- Spreads the push of a metal arm over the outer rear of the wearer's right thigh, on a walking exoskeleton.
- Datum: upright axis of the thigh seat; x back, y outward, z up, mm. Angles run from x toward y.
- Thigh: seat radius 110, with 4 mm of padding between skin side and part.
- Arm: part of a ring, inner radius 127, 24 high, from about 40 to 106 degrees. Its centre is at (0,4,−32), and its plane rises 13 degrees toward the outside. M4 threads face inward at 47, 64 and 100 degrees.
- Strap: 56 wide, 4 thick, lying along the arm's inner face; it must be held there and leave round the rear end.
- Load: 450 N from the thigh.
- Sweat and cleaning wipes; 100 a year.

The arm's ring is tilted and the thigh is upright, so the gap between them changes at every point. That makes this part a wedge with two different curved faces, which powder printing in PA12 gives directly. Milling it would take several set-ups.

The inner face is an upright cylinder of 114 mm radius, which leaves room for the padding. The outer face follows the tilted arm at 123 mm, so the 4 mm strap lies between shell and arm. Three countersunk M4 screws pass through shell and strap into the arm and clamp all three. Their heads are sunk below the padding.

The wedge is 48 mm high over 66 degrees. The load spreads over about 48 × 131 mm, or 0.07 MPa. At the rear end a keeper closes round the strap's edges in a 57 mm wide passage, so the strap can't wander as it turns away. On the outer side a 4 mm tongue rises to 95 mm above the datum and carries padding toward the hip.

The part in CadQuery (millimetres):

```python
"""Right thigh shell."""

import math
import cadquery as cq

ROD_D = 20
ROD_PLAY = 0.04
KEY_DEPTH = 1.5
ROD_FLAT = (ROD_D - ROD_PLAY) / 2 - KEY_DEPTH           # keys the thigh arm
THIGH_CUFF, THIGH_CUFF_TILT, THIGH_CUFF_R = (-15, 146), 13, 127   # the arc on which the arm holds the strap
THIGH_SEAT, THIGH_SEAT_R = (-15, 150), 110
STRAP_W = 56
STRAP_T = 4
SHELL_T = 4
PAD_TURN = -90
SHELL_ARC = (-106, -40)
SHELL_H = 48
SHELL_SCREWS = (-100, -64, -47)
KEEPER_ARC = 16
TONGUE_TOP = 96
ARM_H = 24


def polar(r, a):
    return r * math.cos(math.radians(a)), r * math.sin(math.radians(a))


def sector(r0, r1, a0, a1, z0, z1):
    """Part of a ring about the z axis."""
    middle = (a0 + a1) / 2
    return (
        cq.Workplane("XY", origin=(0, 0, z0))
        .moveTo(*polar(r1, a0))
        .threePointArc(polar(r1, middle), polar(r1, a1))
        .lineTo(*polar(r0, a1))
        .threePointArc(polar(r0, middle), polar(r0, a0))
        .close()
        .extrude(z1 - z0)
    )


def on_cuff(body):
    """Places a body drawn about the cuff's axis."""
    drop = (THIGH_CUFF[1] - ROD_FLAT) * math.tan(math.radians(THIGH_CUFF_TILT))
    return body.rotate((0, 0, 0), (1, 0, 0), -THIGH_CUFF_TILT).translate(
        (THIGH_CUFF[0] - THIGH_SEAT[0], THIGH_CUFF[1] - THIGH_SEAT[1], -drop)
    )


def make_tongue(r):
    half, foot, tip_r = 28, 10, 9
    tip_z = TONGUE_TOP - 10
    rise = tip_z - foot
    normal = math.atan2(rise, -half) - math.acos(-tip_r / math.hypot(half, rise))
    u, v = tip_r * math.cos(normal), tip_z + tip_r * math.sin(normal)
    outline = (
        cq.Workplane("XZ")
        .moveTo(-half, foot)
        .lineTo(half, foot)
        .lineTo(u, v)
        .threePointArc((0, tip_z + tip_r), (-u, v))
        .close()
        .extrude(2 * r)
    )
    return sector(r, r + SHELL_T, PAD_TURN - 30, PAD_TURN + 30, foot, TONGUE_TOP).intersect(outline)


def make_left_thigh_shell():
    """A wedge between the drooping strap and the upright thigh, with a tongue toward the hip. Its screws clamp the strap between it and the arm. Origin on the seat's axis."""
    r, outer, edge, end = THIGH_SEAT_R + STRAP_T, THIGH_CUFF_R - STRAP_T, STRAP_W / 2 + 0.5, SHELL_ARC[1]
    wedge = (
        sector(r - 5, outer, *SHELL_ARC, -SHELL_H / 2, SHELL_H / 2)
        .union(sector(r - 5, THIGH_CUFF_R + 5, end - KEEPER_ARC, end, -edge - 4, edge + 4))   # keeper round the strap's edges
        .cut(sector(outer, outer + 20, *SHELL_ARC, -ARM_H / 2 - 0.5, ARM_H / 2 + 0.5))
    )
    ways = sector(outer, THIGH_CUFF_R + 0.6, SHELL_ARC[0] - 5, end + 5, -edge, edge)
    thigh = cq.Workplane("XY").circle(r).extrude(80, both=True)
    part = on_cuff(wedge).cut(thigh).union(make_tongue(r)).cut(on_cuff(ways))

    # countersunk screw hole with room for the head, along x
    head = outer - SHELL_T - 0.3
    screw = (
        cq.Workplane("XY")
        .polyline([
            (head - 9, 0),
            (head - 9, 4.8),
            (head, 4.8),
            (head + 2.6, 2.2),
            (head + SHELL_T + 1, 2.2),
            (head + SHELL_T + 1, 0),
        ])
        .close()
        .revolve(360, (0, 0, 0), (1, 0, 0))
    )
    for a in SHELL_SCREWS:
        part = part.cut(on_cuff(screw.rotate((0, 0, 0), (0, 0, 1), a)))
    return part


result = make_left_thigh_shell().mirror("XZ")
```
